Under a washing drone hangs a telescopic spray lance with a thin-walled carbon outer tube. Two of these parts hold it, 64 mm apart.

From the lance's axis:
- The tube is 22 mm across, with a 1 mm wall.
- The airframe above has two M5 threads, 16 mm to either side.
- A 10 mm round spacer under each thread ends 15 mm above the axis.
- The jet pushes the lance back with 23 N. Drawn out, the lance's weight loads each part with about 25 N across the axis.
- The tube must not slip, turn or be crushed at one spot.
- The lance must come off with one ordinary key, outdoors and wet.
- 300 a year.

Two screws are needed anyway, so I let them do both jobs: hang the block and grip the tube. The block is 44 × 12 × 30 mm, sawn from 6061 bar and milled. Its top meets the spacers 15 mm above the axis.

The bore is 22.04 mm, hardly larger than the tube, so the grip closes all round and doesn't pinch the carbon at two points. A 3 mm slit runs from the bore out through one side only. The screw on that side crosses the slit, and pulling the block up against its spacer also draws the jaws together. On the other side the metal is whole and acts as the hinge.

The screw holes are 5.5 mm, which leaves 2.2 mm of wall beside the bore. That is thin, and the screws load it far more than the lance does. But even a pull of 4 kN puts only about 37 MPa on the 108 mm² of metal round the hole on the whole side, and it keeps the block narrow.

The carbon is the weak spot. The slit never shuts, so the tube takes what the screw across it pulls. At 4 N m, easily reached with a key, that is about 4 kN, or 330 MPa round the tube's wall, which can crush it. So that screw must be tightened to only 1 N m, with a torque key, and secured with medium threadlocker. It then pulls about 1 kN, which is at most 83 MPa in the carbon. Even if half of that went into bending the block, each jaw would press on the tube with 1 kN, and at a friction of 0.1 the two would hold 200 N against the jet's 23 N.

CAD program (build123d, mm):

```python
"""Lance clamp. A slit block. Both screws hang it from the deck, and the one across the slit draws it shut."""

from build123d import *

CLAMP = (44, 12, 30)
CLAMP_SCREW_X = 16
CLAMP_SLIT = 3
LANCE_TUBES = (22, 18, 14, 10)
CLEAR = {3: 3.4, 4: 4.5, 5: 5.5}  # clearance holes
ALONG_Y = Rot(-90, 0, 0)
CLAMP_BORE = LANCE_TUBES[0] + 0.04

with BuildPart() as clamp:
    Box(*CLAMP)
    with Locations(ALONG_Y):
        Cylinder(CLAMP_BORE / 2, CLAMP[1], mode=Mode.SUBTRACT)
    Box(CLAMP[0], CLAMP[1], CLAMP_SLIT, align=(Align.MIN, Align.CENTER, Align.CENTER), mode=Mode.SUBTRACT)
    with Locations((-CLAMP_SCREW_X, 0), (CLAMP_SCREW_X, 0)):
        Hole(CLEAR[5] / 2)

result = clamp.part
```
